This insulating body section lies between two neighbouring poles of a 690 V, 250 A switch; 60,000 are needed a year. Measure from the first pole's middle plane; the second lies at 44 mm. Flat copper terminals, 4 mm thick and 25 mm wide, are centred on both planes and clamped there, leaving the seams 0.3 mm open, and may reach about 200 °C in a fault. Blades turn in each plane at a radius of 24.4 mm, within 7.25 mm either side, and must be visible from above and below. The first rotor has a 28 mm hub up to 10.7 mm and a 21.8 mm journal up to 13 mm; the second starts at 13.5 mm, 28 mm in diameter. Both need end location. Two 7 mm insulating sleeves pass at (37, 8) and (-37, -8) mm from the shaft, x along the terminals and y up. The terminal at +x starts 16.5 mm from the shaft, 19 mm wide; its upper edge slopes from y = 9.5 mm at x = 23.5 mm to y = 3.5 mm at x = 34 mm and stays there up to x = 45 mm, with a notch of 5.5 mm radius round the sleeve, and its lower edge slopes out to y = -12.5 mm at x = 21 mm and has a heel down to y = -15 mm from x = 31 to 38 mm. The one at -x is the same, half a turn round the shaft. The blades make only a quarter turn, from lying along x to upright, and their +x end goes down.

Hot copper under a permanent clamp rules out a thermoplastic that creeps, so this is glass-filled polyester, compression moulded along the shaft.

- The section is 43.7 mm long: one pitch less the open seam. Each face holds nearly half a terminal's thickness in a seat with 0.1 mm clearance.
- Each face also has half of the blade chamber, 25.5 mm in radius and 7.5 mm deep. It runs out through the top and bottom as windows, so it needs no side cores.
- A rib from 11 to 13.2 mm, with a 22.1 mm bore, carries the journal. It stands 0.3 mm from each rotor and so locates both.
- The long bore from the second face is 29 mm at its mouth and tapers by 0.7 degree a side, which still clears the 28 mm rotor.
- Pockets from both sides leave a 3 mm web between the poles and keep the sections thin.
- Two 4 mm dowels on one face enter holes in the next section and line up the bores.

The model, in CadQuery:

```python
"""Middle housing."""

import math

import cadquery as cq

DRAFT, POCKET_DRAFT, PLAY, FIT = 0.5, 1, 0.3, 0.1
PITCH = 44
BODY_W = 90
BODY_H = 36
BODY_R = 4
WALL = 3
SEAM_GAP = 0.3  # the housings close on the terminals, so that the tie rods clamp these
WINDOW_W, WINDOW_FRONT, WINDOW_BACK = 15, 21, 17
RECESS_W, RECESS_FROM, RECESS_DEEP = 30, 9, 3  # above the back terminals and below the front ones
CHAMBER_R, HUB_BORE, HUB_DEEP, BORE_DRAFT = 25.5, 29, 11, 0.7
RIB = 2
CORNER_R = 0.6
DOWEL_AT, DOWEL_D, DOWEL_H = (29, 10.8), 4, 3
ROD_AT = (37, 8)
SLEEVE_HOLE = 7.6
BAR_W = 25
BAR_T = 4
BAR_TIP = 77
PAD_FROM, PAD_TO, PAD_W, LAND_FROM, LAND, NOTCH_R = 16.5, 23.5, 19, 34, 3.5, 5.5
HEEL_FROM, HEEL_TO, HEEL = 31, 38, 15
ENTRY_EDGE = ((PAD_FROM, -PAD_W / 2), (WINDOW_FRONT, -BAR_W / 2))
JOURNAL = 21.8
SOCKET_AT = 13.5
OPENING_W = 16.2


def patch(x0, x1, y0, y1, r=0):
    s = cq.Sketch().push([((x0 + x1) / 2, (y0 + y1) / 2)]).rect(x1 - x0, y1 - y0).reset()
    if r:
        s = s.vertices().fillet(r)
    return cq.Workplane().placeSketch(s)


def disc(d, at=(0, 0)):
    return cq.Workplane().moveTo(*at).circle(d / 2)


def twice(tool):
    """The solid, and the same half a turn round the shaft."""
    return tool.union(tool.rotate((0, 0, 0), (0, 0, 1), 180))


def sink(outline, start, end, draft=POCKET_DRAFT):
    """A drafted pocket, to be cut from the piece in hand."""
    return outline.extrude(end - start, taper=draft).translate((0, 0, start))


def housing_block(length):
    """The body's outside, drafted from its parting line down to Z = 0."""
    return (
        cq.Workplane("XY", origin=(0, 0, length))
        .sketch()
        .rect(BODY_W, BODY_H)
        .vertices()
        .fillet(BODY_R)
        .finalize()
        .extrude(-length, taper=DRAFT)
    )


def along(r, y):
    """Where a circle round the shaft reaches the height y."""
    return math.sqrt(r**2 - y**2)


def chamber_outline():
    """The blades' room and its two windows; behind each window a block backs the fixed contact."""
    block = PAD_W / 2 - PLAY
    block_x = along(CHAMBER_R, block)
    window_y = along(CHAMBER_R, WINDOW_FRONT)
    return (
        cq.Workplane()
        .moveTo(WINDOW_FRONT, -window_y)
        .threePointArc((CHAMBER_R, 0), (block_x, block))
        .lineTo(WINDOW_BACK + CORNER_R, block)
        .tangentArcPoint((-CORNER_R, CORNER_R))
        .lineTo(WINDOW_BACK, BODY_H)
        .lineTo(-WINDOW_FRONT, BODY_H)
        .lineTo(-WINDOW_FRONT, window_y)
        .threePointArc((-CHAMBER_R, 0), (-block_x, -block))
        .lineTo(-WINDOW_BACK - CORNER_R, -block)
        .tangentArcPoint((CORNER_R, -CORNER_R))
        .lineTo(-WINDOW_BACK, -BODY_H)
        .lineTo(WINDOW_FRONT, -BODY_H)
        .close()
    )


def beside_bearing():
    inner, outer = HUB_BORE / 2 + WALL, CHAMBER_R - CORNER_R
    low, high = -BAR_W / 2, OPENING_W / 2
    outline = (
        cq.Workplane()
        .moveTo(along(inner, low), low)
        .lineTo(along(outer, low), low)
        .threePointArc((outer, 0), (along(outer, high), high))
        .lineTo(along(inner, high), high)
        .threePointArc((inner, 0), (along(inner, low), low))
        .close()
    )
    face = cq.Face.makeFromWires(outline.val())
    return cq.Workplane(obj=face.fillet2D(CORNER_R, face.Vertices()))


def pole_side(length, pocket, journal=JOURNAL):
    """Half a pole, from the seam at Z = 0: chamber, windows, recesses, bearing and terminal seats."""
    seat = terminal_outline(relief=PLAY - FIT).outerWire().offset2D(FIT)[0]
    return (
        housing_block(length)
        .cut(sink(chamber_outline(), 0, WINDOW_W / 2))
        .cut(twice(sink(patch(RECESS_FROM, BODY_W, BODY_H / 2 - RECESS_DEEP, BODY_H), 0, RECESS_W / 2)))
        .cut(sink(disc(HUB_BORE), 0, HUB_DEEP))
        .cut(sink(disc(journal + PLAY), HUB_DEEP, length, DRAFT))
        .cut(twice(sink(disc(SLEEVE_HOLE, ROD_AT), 0, length, DRAFT)))
        .cut(twice(sink(beside_bearing(), 0, pocket)))  # coring
        .cut(twice(sink(patch(CHAMBER_R + WALL, BODY_W / 2 - BODY_R, RIB - BAR_W / 2, LAND - WALL, 1.5), 0, pocket)))
        .cut(twice(cq.Workplane(obj=seat).toPending().extrude(BAR_T / 2)))
        .cut(cq.Workplane().box(2 * BODY_W, 2 * BODY_H, SEAM_GAP))
    )


def dowels(seam):
    """The two pegs that line up the next housing."""
    peg = disc(DOWEL_D, DOWEL_AT).extrude(DOWEL_H, taper=POCKET_DRAFT)
    return twice(peg.translate((0, 0, seam - SEAM_GAP / 2)))


def dowel_holes():
    return twice(sink(disc(DOWEL_D + FIT, DOWEL_AT), 0, DOWEL_H + PLAY))


def socket_bore():
    """Takes a rotor's socket end, and leaves a rib that locates the rotors on both sides."""
    return (
        cq.Workplane("XY", origin=(0, 0, PITCH))
        .circle(HUB_BORE / 2)
        .extrude(-(PITCH - SOCKET_AT + PLAY), taper=BORE_DRAFT)
    )


def terminal_outline(relief=0):
    """Its straight edges take the lug's torque, heel and shoulder a pull or push. The seat is relieved at the thin walls."""
    half, heel = BAR_W / 2, HEEL + relief
    rod_x, rod_y = ROD_AT
    notch = NOTCH_R - relief
    notch_x = math.sqrt(notch**2 - (rod_y - LAND) ** 2)
    outline = (
        cq.Workplane()
        .moveTo(*ENTRY_EDGE[0])
        .lineTo(*ENTRY_EDGE[1])
        .lineTo(HEEL_FROM, -half)
        .lineTo(HEEL_FROM, -heel)
        .lineTo(HEEL_TO, -heel)
        .lineTo(HEEL_TO, -half)
        .lineTo(BAR_TIP, -half)
        .lineTo(BAR_TIP, half)
        .lineTo(BODY_W / 2, half)
        .lineTo(BODY_W / 2, LAND)
        .lineTo(rod_x + notch_x, LAND)
        .threePointArc((rod_x, rod_y - notch), (rod_x - notch_x, LAND))
        .lineTo(LAND_FROM, LAND)
        .lineTo(PAD_TO, PAD_W / 2)
        .lineTo(PAD_FROM, PAD_W / 2)
        .close()
    )
    face = cq.Face.makeFromWires(outline.val())
    corners = [v for v in face.Vertices() if math.hypot(v.X - rod_x, v.Y - rod_y) > NOTCH_R + PLAY]
    return face.fillet2D(0.8, corners)


result = (
    pole_side(PITCH / 2, (PITCH - WALL) / 2)
    .mirror("XY", (0, 0, PITCH / 2), union=True)
    .cut(socket_bore())
    .cut(dowel_holes())
    .union(dowels(PITCH))
)
```
